A plastic battery holder hangs under a drone on four M3 screws, with the plastic hull in between. Tightened on plastic alone, the screws would soon be loose.

Going up from the screw's head, each screw passes:
- the holder's ear, 5 mm thick, 6.6 mm hole;
- the hull's boss, 18 mm high, 6.6 mm hole;
- an aluminium plate with a 3.4 mm hole, and a thread above it.

What is wanted is a part that takes the screw's pull, up to 2 kN, and still holds the ear up. The screw's head is 5.5 mm across. A hard landing puts up to 330 N on an ear, downward. The part goes in from below, by hand, and may get wet. Quantity: 240 a year.

The screw should clamp metal to metal, with the plastic merely held. So this is a flanged tube whose body is 23 mm long, exactly the 5 mm ear plus the 18 mm boss. Its end meets the aluminium plate, and the flange supports the ear without squeezing it.

The body is 6 mm across, an easy fit in 6.6 mm holes, with a 0.3 mm chamfer to lead it in. The bore is 3.4 mm for the M3 screw. On the chamfered end, 2 kN over about 14 mm² is 145 MPa, within the yield of 6061; acetal or nylon would creep.

The flange is 12 mm across and 1.5 mm thick. It bears on about 79 mm² of the ear, so 330 N presses with only 4.2 MPa. It is turned, drilled and parted off the bar, then faced to length, the size that matters. It is left bare, since 6061 stands up to rain.

The part in CadQuery (millimetres):

```python
"""Cradle sleeve."""

import cadquery as cq

ARM_Z = 256
M3_CLEAR = 3.4
EDGE = 0.3  # lead-in chamfers
CLAMP_H = 15
PLATE_T = 2
LOWER_Z = ARM_Z - CLAMP_H - PLATE_T
PAD_Z = 221
CRADLE_FLANGE_T = 5
LINER_D, LINER_FLANGE_D, LINER_FLANGE_T = 6, 12, 1.5  # metal sleeves take the clamp load of the cradle's screws

sleeve = (
    cq.Workplane("XY")
    .circle(LINER_D / 2)
    .extrude(LOWER_Z - PAD_Z + CRADLE_FLANGE_T)
    .faces(">Z")
    .edges()
    .chamfer(EDGE)
    .faces("<Z")
    .workplane()
    .circle(LINER_FLANGE_D / 2)
    .extrude(LINER_FLANGE_T)
    .faces("<Z")
    .workplane()
    .hole(M3_CLEAR)
)

result = sleeve
```
